- The piece in a robot's gripper that joins the motor barrel, the jaw motor and the two plates that carry the fingers.
- Datum: the barrel's front end, 0 mm, forward positive.
- Barrel: 62 mm bore, 70 mm outside, four 5.5 mm side holes at -6 mm.
- Jaw motor, from behind: its 60 mm flange seats at -12 mm, with four M4 screws on a 51 mm circle and a nose of 31.95 mm diameter, 11.5 mm long. Its 12 mm screw runs out forwards on the axis.
- Jaw plates: two, flat, 20.6 mm apart inside, each with M6 screws 22 mm either side of the axis at +10 mm.
- Load: the jaw screw pulls with up to 4.9 kN when gripping and pushes as hard at its open stop. The gripper holds 15 kg, 217 mm ahead of the plates' screws.
- Outdoors, wet; 30 needed a year.

Everything here shares the jaw screw's axis except the flat seats for the plates. So the palm is turned from 6061-T6 bar, and a tongue is then milled on its front.

- A 61.9 mm spigot, 12 mm long, centres it in the barrel. A 3 mm rim of 70 mm diameter seats on the barrel's end, and four radial M5 threads hold it.
- The 32 mm counterbore centres the motor's nose. In gripping, the motor's flange presses on the palm's rear face, so the M4 screws aren't loaded. At the open stop they share 4.9 kN, about 1.2 kN each.
- The tongue is 20.6 mm thick, 62 mm wide and 14 mm long. Its two flats set the plates' spacing and keep them parallel.
- Two M6 threads run right through the tongue, so each takes a screw from either side.
- A 14 mm hole clears the 12 mm jaw screw.

CAD program (CadQuery, mm):

```python
"""Palm. z runs forward, and the barrel's front end, the brief's 0 mm, is z = 500; the plates lie on the tongue's y faces."""

import math
import cadquery as cq

GRIPPER_D = 70
GRIPPER_BORE = 62
BARREL_SPIGOT = 12
JAW_MOTOR_PCD = 51
PALM = 500
PALM_RIM = 3
PALM_TONGUE = 14
PALM_T = 20.6
PALM_SCREWS = [(-22, 510), (22, 510)]
PITCH = {3: 0.5, 4: 0.7, 5: 0.8, 6: 1, 8: 1.25, 10: 1.5, 12: 1.75, 16: 2}
TAP_DRILL = {3: 2.5, 4: 3.3, 5: 4.2, 6: 5, 8: 6.8, 10: 8.5, 12: 10.2, 16: 14}


def bolt_circle(d, count, start=0):
    turns = [math.radians(start + k * 360 / count) for k in range(count)]
    return [(d / 2 * math.cos(a), d / 2 * math.sin(a)) for a in turns]


def tap(part, plane, points, d, depth):
    """Blind threads of this depth; the tap drill goes two pitches further."""
    mouths = cq.Workplane(plane)
    part = part.copyWorkplane(mouths).pushPoints(points).hole(d, depth)
    return part.copyWorkplane(mouths).pushPoints(points).hole(TAP_DRILL[d], depth + 2 * PITCH[d])


rear, face, front = PALM - BARREL_SPIGOT, PALM + PALM_RIM, PALM + PALM_RIM + PALM_TONGUE
spigot_r = (GRIPPER_BORE - 0.1) / 2

blank = (
    cq.Workplane("XZ")
    .polyline([
        (16, rear + 0.5),
        (16.5, rear),
        (spigot_r - 0.5, rear),
        (spigot_r, rear + 0.5),
        (spigot_r, PALM),
        (GRIPPER_D / 2, PALM),
        (GRIPPER_D / 2, face),
        (7, face),
        (7, rear + 12),
        (16, rear + 12),
    ])
    .close()
    .revolve(360, (0, 0), (0, 1))
)
tongue = (
    cq.Workplane("XY", origin=(0, 0, face))
    .rect(62, PALM_T)
    .extrude(PALM_TONGUE)
    .edges("|Z")
    .fillet(2)
)
bore = cq.Workplane("XY", origin=(0, 0, rear)).circle(7).extrude(front - rear)
screws = (
    cq.Workplane("XZ", origin=(0, PALM_T / 2, 0))
    .pushPoints(PALM_SCREWS)
    .circle(3)
    .extrude(PALM_T)
)
palm = blank.union(tongue).cut(bore).cut(screws)

rear_face = cq.Plane(origin=(0, 0, rear), xDir=(1, 0, 0), normal=(0, 0, -1))
palm = tap(palm, rear_face, bolt_circle(JAW_MOTOR_PCD, 4), 4, 10)
for x, y in bolt_circle(GRIPPER_BORE, 4, 45):
    side = cq.Plane(origin=(x, y, PALM - BARREL_SPIGOT / 2), xDir=(0, 0, 1), normal=(x, y, 0))
    palm = tap(palm, side, [(0, 0)], 5, 10)

result = palm
```
